Sixty cross-pieces a year are needed for a snow robot, two in each, to hold its electronics box between the two rails of a lifting arm. The rails are 20 mm square steel tubes with 270 mm between them, and the box stands on their upper faces, so nothing may rise above those. The box has a 3 mm floor and is held by rubber mounts with M6 studs, which come down 10 mm from inside the floor, 100 mm either side of the middle. Box and contents weigh about 5 kg, jolts may reach five times that, and melt water drips on everything.

The studs settle the thickness. After the 3 mm floor, 7 mm of thread is left, and a 6 mm flat takes a full diameter of it with 1 mm to spare. The bar can then be tapped right through, and no nuts are needed under the box.

It is sawn from 20 x 6 mm bright bar in S355 to the 270 mm between the rails and tapped twice. Welded in with its top flush with theirs, it also ties the rails together. Bare steel would rust in the melt water, so the arm is painted after welding, with the threads plugged; threadlocker on the studs then seals these.

Each stud carries a quarter of the box: 12 N, or about 61 N in a jolt, 35 mm from the rail. The 20 mm width leaves 7 mm of steel on each side of the thread, so 2.1 N m falls on a section of 84 mm³, about 26 MPa.

The part in build123d (millimetres):

```python
"""Box bearer, drawn on end about its middle: its length runs along z, and its 6 mm thickness, upright in the robot, along y."""

from build123d import *

Y = Vector(0, 1, 0)
RACK = 20
RACK_Y = 145
BEARER = (20, 6)
BOBBIN_Y = 100


def block(x, y, z, mode=Mode.ADD):
    """A box between pairs of coordinates."""
    with Locations((sum(x) / 2, sum(y) / 2, sum(z) / 2)):
        Box(abs(x[1] - x[0]), abs(y[1] - y[0]), abs(z[1] - z[0]), mode=mode)


def both(size):
    """From one side of the middle to the other."""
    return (-size / 2, size / 2)


def rod(d, start, way, length, mode=Mode.ADD):
    with Locations(Plane(start, z_dir=way)):
        Cylinder(d / 2, length, align=(Align.CENTER, Align.CENTER, Align.MIN), mode=mode)


def bore(d, start, way, depth):
    rod(d, start, way, depth, Mode.SUBTRACT)


def across(d, middle, way, length=120):
    """A hole right through, to both sides of its middle."""
    bore(d, Vector(middle) - way * length / 2, way, length)


RACK_INSIDE = 2 * RACK_Y - RACK

with BuildPart() as bearer:
    block(both(BEARER[0]), both(BEARER[1]), both(RACK_INSIDE))
    for s in (1, -1):
        across(6, (0, 0, s * BOBBIN_Y), Y)

result = bearer.part
```
